Two of these hold a chest touch screen in front of a robot's frame; 60 are needed a year.

- Datum: the lower of two M5 screws on the side face of an upright 20 mm slotted post. The post's centreline is x = 0, and forward is −x. The second screw is 80 mm above.
- The screen's carrier plate has a flat back that leans 10° from upright, its top toward the post.
- Its two M3 screws meet that back at (−93.8, −3.4) and (−79.9, 75.4). They enter square to it.
- Load for each arm: half the weight of a 0.62 kg screen, its plate and the front shell of about 1 kg that is screwed to that plate, and 50 N from a visitor pushing on the screen.
- Dry, indoors, hidden behind a shell.

All the interfaces lie in one upright plane, so a flat plate does the job without a bend. The 10° lean is simply cut into its front edge, which sets the screen's angle without adjustment.

The plate is 6 mm 6061-T6. That thickness leaves 1.5 mm beside an M3 thread tapped into the edge. The threads are 8 mm deep, and the front strip is at least 17 mm deep behind them.

Two 5.5 mm holes take the post screws. A large window leaves a frame whose upper bar is 12 mm high at its narrowest. Even if that bar took the whole 50 N and the arm's share of the weight, about 9 N, straight down at the screen, 64 mm ahead of the rear strip, the bending stress would be 59 × 64/(6 × 12²/6) = 26 MPa, about a ninth of the alloy's yield of 240 MPa, so stiffness and thread room decide the sizes.

Laser cutting gives outline and window in one pass. The holes are finished in a jig. The same plate serves left and right, because its edge threads lie in mid-thickness.

The part in CadQuery (millimetres):

```python
"""Screen arm. The origin is on the post's centreline, 60 mm above the lower post screw; y is up."""

import math
import cadquery as cq

SCREEN_Y = -108
SCREEN_Z = 730
SCREEN_LEAN = 10
PITCH = {2: 0.4, 2.5: 0.45, 3: 0.5, 4: 0.7, 5: 0.8, 6: 1}
CLEAR = {2: 2.4, 2.5: 2.9, 3: 3.4, 4: 4.5, 5: 5.5, 6: 6.6}
POST = 20
SCREEN_BACK = 22
SCREEN_ARM_BOLTS = (-60, 20)
SCREEN_ARM_Z = (670, 750)
PLATE_T = 3
CROSS_T = 6


def polar(r, angle, about=(0, 0)):
    return about[0] + r * math.cos(math.radians(angle)), about[1] + r * math.sin(math.radians(angle))


def rounded(points, radius):
    """A polygon with round corners."""
    return cq.Sketch().polygon(points + points[:1]).vertices().fillet(radius).reset()


def tapped(body, d, depth, places):
    """Blind threads, each with its tap drill three pitches deeper."""
    for place in places:
        body = body.copyWorkplane(cq.Workplane(place)).cboreHole(d - PITCH[d], d, depth, depth + 3 * PITCH[d])
    return body


seat = lambda along: polar(along, 90 - SCREEN_LEAN, polar(SCREEN_BACK + PLATE_T, -SCREEN_LEAN, (SCREEN_Y, 0)))
low, high = (z - SCREEN_Z for z in SCREEN_ARM_Z)

outline = rounded([seat(-72), (POST / 2, low - 12), (POST / 2, high + 12), seat(32)], 3)
window = rounded([(-74, low + 2), (-16, low + 2), (-16, high - 4), (-62, high - 4)], 8)
arm = (
    cq.Workplane("XY")
    .placeSketch(outline)
    .extrude(CROSS_T)
    .cut(cq.Workplane("XY").placeSketch(window).extrude(CROSS_T))
    .faces(">Z")
    .workplane(origin=(0, 0, CROSS_T))
    .pushPoints([(0, low), (0, high)])
    .hole(CLEAR[5])
)
arm = tapped(
    arm,
    3,
    8,
    [
        cq.Plane(origin=(*seat(y), CROSS_T / 2), xDir=(0, 0, 1), normal=(*polar(1, 180 - SCREEN_LEAN), 0))
        for y in SCREEN_ARM_BOLTS
    ],
)

result = arm
```
